- Job: in a robot forearm's gear case, carry the rear bearing of an inner drive tube and keep the case's oil out of the outer tube's bore.
- Datum: front (oil side) face of a 12 mm aluminium plate, forward positive.
- The plate has a through bore of Ø57.98.
- Bearing 30 × 47 × 9 lies from −9 to 0. Its outer ring must be held both ways, but not squeezed.
- Shaft seal 45 × 60 × 7 runs on the outer tube, which is Ø45 and begins at +4. The seal lies between +4 and +11.
- Room: Ø80 in front of the plate, up to +12, where a turning circlip begins. Nothing may stand out behind the plate, where a pulley turns.
- The inner tube turns at up to 3,000 rpm. It is Ø33 in front of the bearing. Behind the bearing it carries a circlip 30 × 1.5, from −10.5 to −9, which is fitted from the rear.
- 200 a year.

Bearing and seal must share one axis, so one turned piece holds both. It is aluminium 6061-T6, like the plate, so the press fit keeps its grip as the case warms.

The body is Ø58.02, 0.04 mm over the plate's bore, and ends 0.5 mm short of the rear face. A Ø72 flange, 11 mm long, stops against the plate and gives the seal its Ø60 seat with a 6 mm wall.

Pressing the body in closes the bearing's seat by about 0.025 mm. The seat is therefore bored Ø47.025 and comes out near Ø47.00, so the bearing isn't squeezed. A shoulder with a Ø42 opening holds the outer ring from behind and a circlip from the front. The circlip's groove lies within the thick flange, so it doesn't weaken the 5.5 mm wall round the bearing.

The part in build123d (millimetres):

```python
"""Bearing sleeve. Its axis is z, forward positive; the plate's front face, the datum, lies at z = 128."""

from dataclasses import dataclass
from math import acos, sin, tan
from types import SimpleNamespace as Sizes
from build123d import *

LEAD = 0.8
SNUG = 0.02
CLIP = {35: (37, 1.5), 42: (44.5, 1.75), 47: (49.5, 1.75), 75: (78, 2.5), 30: (28.6, 1.5), 45: (42.5, 1.75)}  # DIN 472 (30, 45: DIN 471): groove, thickness
CLIP_PLAY = 0.1
BEARING = {"6801": (12, 21, 5), "6901": (12, 24, 6), "6202": (15, 35, 11), "6004": (20, 42, 12), "6906": (30, 47, 9), "6009": (45, 75, 16), "6912": (60, 85, 13)}  # ISO 15
SEAL = {"Lip": (150, 180, 15), "Input": (60, 75, 8), "Wall": (50, 68, 8), "Roll": (45, 60, 7), "Quill": (30, 47, 7), "Cross": (20, 47, 7), "Pinion": (12, 22, 7)}  # DIN 3760 shaft seals
CASE = Sizes(back=128, front=200, near=-25, far=215, bottom=-135, ear=-66, lip=139, wall=186, room=108, step=142, boss=164, plate=12)
SLEEVE = Sizes(d=58, flange=72, front=139, way=42, closure=0.025)


def facing(way, at=(0, 0, 0), x=None):
    """A frame at a point, with its z along way."""
    return Plane(at, x_dir=x or ((0, 1, 0) if way[0] else (1, 0, 0)), z_dir=way).location


def up(z, turn=0):
    return Location((0, 0, z), (0, 0, turn))


UP = (0, 0, 1)
PLAN = facing(UP)
PLATE_BACK = CASE.back - CASE.plate


@dataclass
class Seat:
    """A machined round seat with a lead-in; clip is the depth of a retaining ring's outer face."""
    place: Location
    d: float
    depth: float
    clip: float = 0


def outline(points):
    """A face from corners (x, y) or (x, y, radius)."""
    flat, stops = [Vector(p[0], p[1]) for p in points], []
    for k, p in enumerate(points):
        here = flat[k]
        if len(p) < 3 or not p[2]:
            stops.append((here, None, here))
            continue
        a, b = (flat[k - 1] - here).normalized(), (flat[(k + 1) % len(flat)] - here).normalized()
        half = acos(a.dot(b)) / 2
        stops.append((here + a * (p[2] / tan(half)), here + (a + b).normalized() * (p[2] / sin(half) - p[2]), here + b * (p[2] / tan(half))))
    edges = []
    for (start, middle, end), following in zip(stops, stops[1:] + stops[:1]):
        if middle is not None:
            edges.append(Edge.make_three_point_arc(start, middle, end))
        if (following[0] - end).length > 1e-6:
            edges.append(Edge.make_line(end, following[0]))
    return upright(Face(Wire(edges)))


def upright(face):
    return face if face.normal_at().Z > 0 else -face


def turned(profile, frame=PLAN, mode=Mode.ADD):
    """Revolves corners (radius, z) about the z of frame."""
    revolve(frame * Rot(90, 0, 0) * outline(profile), Axis(frame.position, Plane(frame).z_dir), mode=mode)


def shaft(start, *rows, bore=0, lead=LEAD):
    """The profile of a stepped shaft: its start, then (diameter, end) for each step. Every outside corner has a lead-in; a low step is all lead-in."""
    points, z = [(bore / 2, start)], start
    for before, (d, end), after in zip((0, *(d for d, _ in rows)), rows, (*(d for d, _ in rows[1:]), 0)):
        r = d / 2
        points += [(r, z + r - before / 2)] if 0 < d - before <= 2.01 else [(r - lead, z), (r, z + lead)] if d > before else [(r, z)]
        points += [(r, end - lead), (r - lead, end)] if d > after else [(r, end)]
        z = end
    return points + [(bore / 2, z)]


def bore(*seats):
    for s in seats:
        r, groove = s.d / 2, []
        if s.clip:
            d, thick = CLIP[round(s.d)]
            groove = [(r, CLIP_PLAY - s.clip), (d / 2, CLIP_PLAY - s.clip), (d / 2, -s.clip - thick), (r, -s.clip - thick)]
        turned([(0, 0), (r + LEAD, 0), (r, -LEAD), *groove, (r, -s.depth), (0, -s.depth)], s.place, Mode.SUBTRACT)


REAR_BEARING_X = CASE.back - BEARING["6906"][2]
SLEEVE_FLOOR = SLEEVE.front - SEAL["Roll"][2]
SLEEVE_PROFILE = shaft(PLATE_BACK + 0.5, (SLEEVE.d + SNUG, CASE.back), (SLEEVE.flange, SLEEVE.front), bore=SLEEVE.way)
SLEEVE_SEATS = [Seat(up(SLEEVE.front), *SEAL["Roll"][1:]), Seat(up(SLEEVE_FLOOR), BEARING["6906"][1] + SLEEVE.closure, SLEEVE_FLOOR - REAR_BEARING_X, SLEEVE_FLOOR - CASE.back - CLIP[47][1])]

with BuildPart() as sleeve:  # its seal runs on the outer tube, whose bore so stays outside the oil
    turned(SLEEVE_PROFILE)
    bore(*SLEEVE_SEATS)

result = sleeve.part
```
